- Purpose: protect an angle encoder at the back of a test actuator from knocks and oil mist, and hold its cable.
- It slips over a round bracket of 67.85 mm outside diameter and butts against the bracket's flange, which is the datum here.
- The bracket has three radial M4 threads, 120° apart, one pointing straight down, all 16 mm from the flange.
- The encoder inside is 58 mm in diameter. Its body ends 71 mm from the flange and a cable outlet on the axis ends at 74.
- The 5.5 mm cable leaves to the rear through an M12×1.5 gland with an 8 mm thread.
- A hose fitting below limits the diameter to 140 mm.
- It comes off for service of the coupling. We need twelve a year.

A closed cup does the job. At twelve a year it is bored from 6061-T6 bar rather than drawn or moulded, which would need a tool. It is anodised black.

The bore is 68 mm, a slip fit on the bracket with 0.15 mm of play, and clears the encoder by 5 mm all round. The wall is 4 mm, stiff enough for knocks.

Inside depth is 78 mm. The gland's thread is 8 mm long in a 6 mm end wall, so it stands 2 mm inside and still clears the encoder's cable outlet by 2 mm. The gland sits on the axis, in line with that outlet, so the cable runs straight through. Three 4.5 mm side holes match the bracket's threads, and the mouth has a 0.5 mm lead-in.

CAD program (build123d, mm):

```python
"""Sensor cover. The mouth lies on z = 0, against the bracket's flange; in use z points to the rear and -Y down.

COVER_SCREW_Z alone counts from the front of that flange, 6 mm ahead of the mouth.
"""

from collections import namedtuple
from math import cos, hypot, radians, sin, tan
from build123d import *

LEAD = 0.5  # lead-in on pilots, seats and dowel holes
REAM_STOCK, REAM_CLEAR = 0.15, 0.6  # the drilled hole under a reamed one is so much narrower and deeper
DOWEL_PLAY, DOWEL_FLOAT = 0.04, 1  # the slot for the second dowel of a pair: its play across, and each way along it
BRACKET_FLANGE_T = 6
BRACKET_D = 68
COVER_D = 76
COVER_L = 84
COVER_END = 6
COVER_SCREW_Z = 22
THREADS = {
    "M3": (3, 0.5, 2.5), "M4": (4, 0.7, 3.3), "M5": (5, 0.8, 4.2), "M6": (6, 1, 5), "M8": (8, 1.25, 6.8),
    "M12": (12, 1.75, 10.2), "M20": (20, 2.5, 17.5), "M8x1": (8, 1, 7), "M10x1": (10, 1, 9), "M12x1.5": (12, 1.5, 10.5),
    "M20x1.5": (20, 1.5, 18.5), "M22x1.5": (22, 1.5, 20.5), "M30x2": (30, 2, 28), "M33x1.5": (33, 1.5, 31.5), "3/4-20": (19.05, 1.27, 17.8),
    "G1/4": (13.16, 1.337, 11.8), "G1/2": (20.96, 1.814, 19), "G3/4": (26.44, 1.814, 24.5),
}
UP = (0, 0, 1)


def polar(r, angle):
    return r * cos(radians(angle)), r * sin(radians(angle))


def contour(corners):
    """Corners (x, y), (x, y, "C", chamfer) or (x, y, "R", radius) as (x, y, r): r is the arc that ends there, + to the left, 0 for a line."""
    path = []
    for k, (x, y, *blend) in enumerate(corners):
        if not blend:
            path.append((x, y, 0))
            continue
        here = Vector(x, y)
        back, on = ((Vector(*corners[i % len(corners)][:2]) - here).normalized() for i in (k - 1, k + 1))
        kind, size = blend
        leg = size if kind == "C" else size / tan(radians(back.get_angle(on)) / 2)
        start, end = here + back * leg, here + on * leg
        path += [(start.X, start.Y, 0), (end.X, end.Y, 0 if kind == "C" else size if on.cross(back).Z > 0 else -size)]
    return path


def outline(path, plane=Plane.XZ):
    with BuildSketch(plane) as sketch:
        with BuildLine():
            for a, b in zip(path[-1:] + path, path):
                if b[2]:
                    RadiusArc(a[:2], b[:2], -b[2])
                elif hypot(b[0] - a[0], b[1] - a[1]) > 1e-6:
                    Line(a[:2], b[:2])
        make_face()
    return sketch.sketch


def section(corners):
    """Half the section of a round piece, from its corners as (radius, z)."""
    return outline(contour(corners))


Holes = namedtuple("Holes", "name at out d depth thread length seat reamed point slot", defaults=(None, 0, None, False, 140, False))


def tapped(name, at, out, thread, length, depth=None, **more):
    _, pitch, drill = THREADS[thread]
    return Holes(name, at, out, drill, depth or round(length + 2 * pitch), thread, length, **more)


def drill(table):
    """Cuts the holes of a table into the piece that is being built."""
    for holes in table:
        r, depth, top = holes.d / 2, holes.depth, holes.seat[1] if holes.seat else 0
        side = [(holes.seat[0] / 2, 0), (holes.seat[0] / 2, -top)] if holes.seat else []
        if holes.thread:
            major = THREADS[holes.thread][0] / 2
            side += [(major, -top), (major, -holes.length), (r, -holes.length)]
        elif holes.reamed:
            side += [(r + LEAD, 0), (r, -LEAD), (r, -depth), (r - REAM_STOCK, -depth)]
            r, depth = r - REAM_STOCK, depth + REAM_CLEAR
        else:
            side += [(r, -top)]
        with BuildPart(mode=Mode.PRIVATE) as room:
            revolve(section([(0, 0), *side, (r, -depth), (0, -depth - r / tan(radians(holes.point / 2)))]), Axis.Z)
            if holes.slot:
                with BuildSketch() as slot:
                    SlotCenterToCenter(2 * DOWEL_FLOAT, holes.d + DOWEL_PLAY)
                with BuildSketch() as mouth:
                    SlotCenterToCenter(2 * DOWEL_FLOAT, holes.d + DOWEL_PLAY + 2 * LEAD)
                extrude(slot.sketch, -holes.depth)
                extrude(mouth.sketch, -LEAD, taper=45)
        with Locations(*mouths([holes])):
            add(room.part, mode=Mode.SUBTRACT)


def mouths(table, sink=0):
    """The places of the holes of a table, z out of the face, sink below it."""
    return [Plane(Vector(at) - Vector(holes.out) * sink, z_dir=holes.out).location for holes in table for at in holes.at]


COVER_SCREW_ANGLES = (30, 150, 270)
COVER_INSIDE = [(BRACKET_D / 2, 0, "C", LEAD), (BRACKET_D / 2, COVER_L - COVER_END), (0, COVER_L - COVER_END)]
COVER_CORNERS = [*COVER_INSIDE, (0, COVER_L), (COVER_D / 2, COVER_L, "C", 2), (COVER_D / 2, 0, "C", LEAD)]
GLAND_THREAD = tapped("gland", [(0, 0, COVER_L)], UP, "M12x1.5", COVER_END + 3)
COVER_HOLES = [Holes("cover screws", [(*polar(COVER_D / 2, angle), COVER_SCREW_Z - BRACKET_FLANGE_T)], (*polar(1, angle), 0), 4.5, 5) for angle in COVER_SCREW_ANGLES]

with BuildPart() as cover:
    revolve(section(COVER_CORNERS), Axis.Z)
    drill([GLAND_THREAD, *COVER_HOLES])

result = cover.part
```
